A robot vacuum sees furniture by infrared: a lamp shines forward and a receiver beside it looks for the reflection. Light must not pass straight from one to the other. Datum: the screw hole on top of the sensor's board, -y forward; mm.

- Board: from x -11 to 11, its front edge at y -6; a plug occupies it behind y 7.
- Lamp and receiver stand on either side of the hole, each between 2.5 and 9 from the middle and up to 5 high. Both need a free view forward.
- One 2.2 x 16 screw holds part and board on a post; the board is 1.6 thick and the post's hole 9 deep.
- Cheeks of the chassis, 22.2 apart, rise 3.4 above the board and should keep the part from turning.
- Daylight from above and behind is to be kept out.
- Three a robot, 300,000 a year.

What separates lamp and receiver is a wall, so the part is a small block with two cells, open to the front and toward the board. It is moulded in black ABS, which must also be opaque to infrared.

The middle wall is 1.4 mm thick and swells to a 4.6 mm post round the screw. The screw thus clamps the wall onto the board and leaves no gap for light beneath it. Roof, back and sides are 1.3 mm thick and shut out daylight; 5.7 mm of headroom clears the parts.

The block is 22 mm wide at its roof and fits between the cheeks, so one screw is enough. It is 12 mm deep and ends ahead of the plug. At 7 mm high, it leaves the 16 mm screw 16 - 7 - 1.6 = 7.4 mm of grip in the 9 mm hole. The open cells let the mould part without slides.

The part in CadQuery (millimetres):

```python
"""Collision sensor hood. Black cells that keep the lamp's light from the receiver."""

import math
import cadquery as cq

DRAFT = 1
CLEAR = 2.5
BOSS = 4.4
EYE_H = 7
EYE_BOARD = (-11, 11, -6, 15)


def rect(plane, x0, x1, y0, y1):
    return plane.moveTo((x0 + x1) / 2, (y0 + y1) / 2).rect(x1 - x0, y1 - y0)


def post(d, z0, z1, angle=0):
    """A round of diameter d at z0 that grows by the angle on its way to z1: a boss from its tip, a hole from its floor."""
    far = d / 2 + abs(z1 - z0) * math.tan(math.radians(angle))
    section = cq.Workplane("XZ").polyline([(0, z0), (d / 2, z0), (far, z1), (0, z1)]).close()
    return section.revolve(360, (0, 0, 0), (0, 1, 0))


x0, x1, y0, _ = EYE_BOARD
top = cq.Workplane(cq.Plane(origin=(0, 0, EYE_H), xDir=(1, 0, 0), normal=(0, 0, -1)))
hood = rect(top, x0, x1, y0, 6).extrude(EYE_H, taper=DRAFT)

cell = (
    rect(cq.Workplane("XY"), 0.7, x1 - 1.3, y0 - 2, 4.7)
    .extrude(EYE_H - 1.3, taper=DRAFT)
    .cut(post(BOSS + 0.2, 0, EYE_H, DRAFT))
)
hood = hood.cut(cell).cut(cell.mirror("YZ"))

result = hood.faces(">Z").workplane(origin=(0, 0, 0)).hole(CLEAR - 0.2)
```
